Six equal posts hold the top frame of a delivery robot 330 mm above its deck, 1,200 posts a year. Both neighbours are flat 3 mm plates with a 5.5 mm hole at each post. A person pulling at the robot's head with 100 N loads each post sideways with about 17 N at its top, while the plates keep its ends from tilting. Someone prising at the locked lid can pull one post upward with 250 N. Cable bundles run up the posts and are tied to them. The robot works indoors, and its builders want the frame square without adjustment.

Two flat plates held 330 mm apart need posts with square ends and one screw at each end. Standard 20 × 20 mm aluminium profile with a 6 mm slot gives that from a saw cut. Its core hole is already the right size to tap M5, so I tap both ends 14 mm deep. An M5 × 16 screw through a 3 mm plate then has 13 mm of thread.

The end joint decides the section, not the post. Sideways load gives 17 × 330 / 2 = 2.8 N m at each end. The square end resists it over 10 mm from the screw to its edge, so the screw sees about 280 N. Add the 250 N of prising and it is 530 N, or 37 MPa in an M5 screw.

The length is simply the 330 mm between the plates. All six posts are cut at one stop setting, and that keeps the frame level. The flat faces also give the cable bundles something to lie against.

The part in CadQuery (millimetres):

```python
"""Upper upright."""

import cadquery as cq

DECK_Z = 311
FRAME_Z = 644
DECK_T = 3
DECK_TOP = DECK_Z + DECK_T
PROFILE_CORE, PROFILE_TAP = 4.2, 14


def profile(length):
    """20 x 20 aluminium profile, slot 6."""
    body = cq.Workplane("XY").box(20, 20, length, centered=(True, True, False)).edges("|Z").fillet(1.5)
    slot = (
        cq.Workplane("XY")
        .polyline([(4.2, -2.8), (7, -5.6), (8.2, -5.6), (8.2, -3), (11, -3), (11, 3), (8.2, 3), (8.2, 5.6), (7, 5.6), (4.2, 2.8)])
        .close()
        .extrude(length)
    )
    for angle in (0, 90, 180, 270):
        body = body.cut(slot.rotate((0, 0, 0), (0, 0, 1), angle))
    return body.faces(">Z").workplane(origin=(0, 0, length)).hole(PROFILE_CORE)


length = FRAME_Z - DECK_TOP

result = (
    profile(length)
    .faces("<Z").workplane(origin=(0, 0, 0)).hole(5, PROFILE_TAP)
    .faces(">Z").workplane(origin=(0, 0, length)).hole(5, PROFILE_TAP)
)
```
